- Carries two levelling feet along one side of an incubator cabinet, and passes their load into the case.
- Datum: x inward from the inner face of the cabinet's side, y from midway between the feet, z up from the bottom plate.
- Neighbours to join: the side at x 0, the cabinet floor's underside at z 77, and the bottom plate at z 0.
- Feet: M10, upright, at x 26 and y ±230.5. They enter through 12 mm holes in the bottom plate and reach up to z 40.
- Load: the loaded machine is 118 + 25 + 4 = 147 kg. On uneven ground two diagonal feet carry it, so allow 74 kg or 730 N on each foot.
- Room along the side: y ±251. Just beyond that, at the front, sits the bush of the door cable's hole.
- One design must serve left and right. Two a cabinet, 4,000 a year.

A foot can push up with 730 N, 26 mm away from the side that has to take the load. A C-shaped rail in 3 mm galvanised steel bridges that distance. It is laser cut, folded, spot welded into the case and painted with it.

The 77 mm web lies against the side and fills the height between bottom plate and floor. The upper flange is 26 mm wide and gives the floor a land for spot welds.

The lower flange works as a bracket, with the foot 23 mm from the web's inner face. Bending stress goes with the square of thickness, so the same flange in 1 mm sheet would see nine times as much. It runs 20 mm past the foot's axis, which gives the M10 weld nut a full seat. The 12.5 mm holes centre the nut's spigot.

The rail is 497 mm long and alike at both ends, so the same piece, turned round, fits the other side.

CAD program (OpenSCAD, mm):

```openscad
// Foot rail. Here x = 0 is the feet's axis, and x grows outward, to the side's inner face at x = 26.

$fn = 96;

T = 1;
HALF = 385;
BOTTOM = 100;
FLOOR = 178;  // top of the sheet that parts plinth from insulation
FOOT_X = 358;
FOOT_Y = [47, 508];
RAIL_T = 3;

web = HALF - T - FOOT_X;
height = FLOOR - T - BOTTOM;
reach = (FOOT_Y[1] - FOOT_Y[0]) / 2;
eps = 0.01;

function arc(centre, r, from, to, steps = $fn / 4) =
    [for (i = [0:steps])
        let (a = from + (to - from) * i / steps)
        centre + r * [cos(a), sin(a)]];

// Folded sheet; the inside radius is one thickness.
module section(t) {
    low = [web - 2 * t, 2 * t];
    high = [web - 2 * t, height - 2 * t];
    polygon(concat(
        [[-20, 0]],
        arc(low, 2 * t, -90, 0),
        arc(high, 2 * t, 0, 90),
        [[0, height], [0, height - t]],
        arc(high, t, 90, 0),
        arc(low, t, 0, -90),
        [[-20, t]]
    ));
}

difference() {
    rotate([90, 0, 0])
        linear_extrude(height = 2 * (reach + 18), center = true)
            section(RAIL_T);

    // for the spigot of a DIN 929 M10 weld nut
    for (y = [-reach, reach])
        translate([0, y, -eps])
            cylinder(d = 12.5, h = RAIL_T + 2 * eps);
}
```
